In the oil-filled gear case of a robot's main axis, this countershaft takes the drive from a large first wheel and turns the output wheel, which has 101 teeth of module 3, a shift of -0.5 and its axis 170.85 mm away. From the shaft's inner end, tapered bearings of 20 mm bore sit at 0 to 15.25 and, past a 0.5 mm shim that sets them, 86.75 to 102 mm, the output wheel's teeth at 17 to 61 mm, and the first wheel, 248 mm across with a hub still to be matched to this shaft, at 64 to 84 mm; an 8 mm rod must also run freely through the middle. The ratio to the output wheel is 7.77, the output's peak is 2,100 Nm in work and 3,600 Nm at a crawl, when one of the axes lifts its loaded arm without its balancer, and 900 shafts are needed a year, each fitted after the output wheel, whose tips stand 17.85 mm from the shaft's axis and so let no inner bearing ring with its rollers past.

A ratio of 7.77 to 101 teeth means 13 teeth, cut with a shift of +0.5 to keep their roots strong. The shaft carries 2,100 / 7.77 = 270 Nm in work, and 3,600 / 7.77 = 463 Nm at a crawl. Pinion and shaft are one piece of 16MnCr5, turned, hobbed, case-hardened and ground on the seats.

The teeth run on past the output wheel, so one hob pass also cuts a spline for the first wheel. There the tips are ground to 45.05 mm to centre the wheel, then turned down to 42.4 mm where the flanks drive it. No key weakens the shaft.

A 10 mm hole, drilled from both ends, clears the rod. Over the 34.5 mm root circle it leaves 12 mm of wall, and the torque gives 270,000 / 8,000 = 34 MPa in work, and 463,000 / 8,000 = 58 MPa at a crawl.

The inner bearing ring must already lie in its cup when the shaft goes in. The journals are therefore only 0.01 mm over size, for a light press.

The model, in CadQuery:

```python
"""Lay shaft, along z. Its inner end, from which the brief measures, lies at z = 151."""

import math
import cadquery as cq

EDGE = 0.5
SHIM = 0.5
BACKLASH = 0.06


def polar(r, angle):
    return r * math.cos(math.radians(angle)), r * math.sin(math.radians(angle))


SECOND_TEETH = (3, 13, 0.5)  # module, teeth, shift; one tooth stands on +x
SECOND_START, SECOND_END = 167.5, 235
FIRST_START = 215


def tip(gear):
    module, teeth, shift = gear
    return module * (teeth + 2 + 2 * shift)


SETTING_ROD = 8
LAY_INNER = 151
LAY_END = 253
LAY_RACE = 15.25  # width of the 30204 bearing
LAY_OUTER = LAY_END - LAY_RACE  # where the outer bearing begins
SPLINE_PILOT = 45 + 0.05  # a press fit
SPLINE_START = 221
SPLINE_D = 43
LAY_JOURNAL = 20 + 0.01  # k5, a light press: the inner cone can't pass the output wheel, so it lies in its cup as the shaft goes in
COLLAR = 27


def tooth_half(gear, r):
    """Half the angle of an involute tooth of 20 degrees at that radius; gear is module, teeth and shift."""
    (module, teeth, shift), pressure = gear, math.radians(20)
    at_base = (math.pi / 2 + 2 * shift * math.tan(pressure) - BACKLASH / module) / teeth + math.tan(pressure) - pressure
    roll = math.acos(min(module * teeth / 2 * math.cos(pressure) / r, 1))
    return math.degrees(at_base - math.tan(roll) + roll)


def flank(gear):
    """Radius and half angle of a tooth, from its root to just past its tip."""
    module, teeth, shift = gear
    pitch = module * teeth / 2
    base, root, top = pitch * math.cos(math.radians(20)), pitch - module * (1.25 - shift), pitch + module * (1.1 + shift)
    radii = [root] + [base + (top - base) * f for f in (0, 0.1, 0.3, 0.65, 1)]
    return [(r, tooth_half(gear, r)) for r in radii]


def tooth_gaps(gear, z0, z1):
    """What the hob takes from a spur gear's blank."""
    side, teeth = flank(gear), gear[1]
    gaps = cq.Workplane("XY", origin=(0, 0, z0)).circle(side[-1][0] + 1)
    for k in range(teeth):
        middle = k * 360 / teeth
        up = [polar(r, middle - a) for r, a in side]
        down = [polar(r, middle + a) for r, a in side]
        gaps = gaps.lineTo(*up[0]) if k else gaps.moveTo(*up[0])
        gaps = (
            gaps.lineTo(*up[1])
            .threePointArc(up[2], up[3])
            .threePointArc(up[4], up[5])
            .lineTo(*down[5])
            .threePointArc(down[4], down[3])
            .threePointArc(down[2], down[1])
            .lineTo(*down[0])
        )
    return gaps.close().extrude(z1 - z0)


journal, collar, blank = LAY_JOURNAL / 2, COLLAR / 2, tip(SECOND_TEETH) / 2
pilot, spline = SPLINE_PILOT / 2, (SPLINE_D - 0.6) / 2

# The turned section (radius, z), with its square outer edges chamfered except at the tips of the teeth
section = [
    (0, LAY_INNER),
    (journal - EDGE, LAY_INNER),
    (journal, LAY_INNER + EDGE),
    (journal, LAY_INNER + LAY_RACE),
    (collar - EDGE, LAY_INNER + LAY_RACE),
    (collar, LAY_INNER + LAY_RACE + EDGE),
    (collar, SECOND_START),
    (blank, SECOND_START),
    (blank, FIRST_START),
    (pilot, FIRST_START),
    (pilot, SPLINE_START - 1 - EDGE),
    (pilot - EDGE, SPLINE_START - 1),
    (spline, SPLINE_START - 1),
    (spline, SECOND_END - EDGE),
    (spline - EDGE, SECOND_END),
    (collar, SECOND_END),
    (collar, LAY_OUTER - SHIM - EDGE),
    (collar - EDGE, LAY_OUTER - SHIM),
    (journal, LAY_OUTER - SHIM),
    (journal, LAY_END - EDGE),
    (journal - EDGE, LAY_END),
    (0, LAY_END),
]

result = (
    cq.Workplane("XZ")
    .polyline(section)
    .close()
    .revolve(360, (0, 0, 0), (0, 1, 0))
    .faces(">Z")
    .workplane()
    .hole(1.25 * SETTING_ROD)  # the way for a setting rod
    .cut(tooth_gaps(SECOND_TEETH, SECOND_START, SECOND_END))
)
```
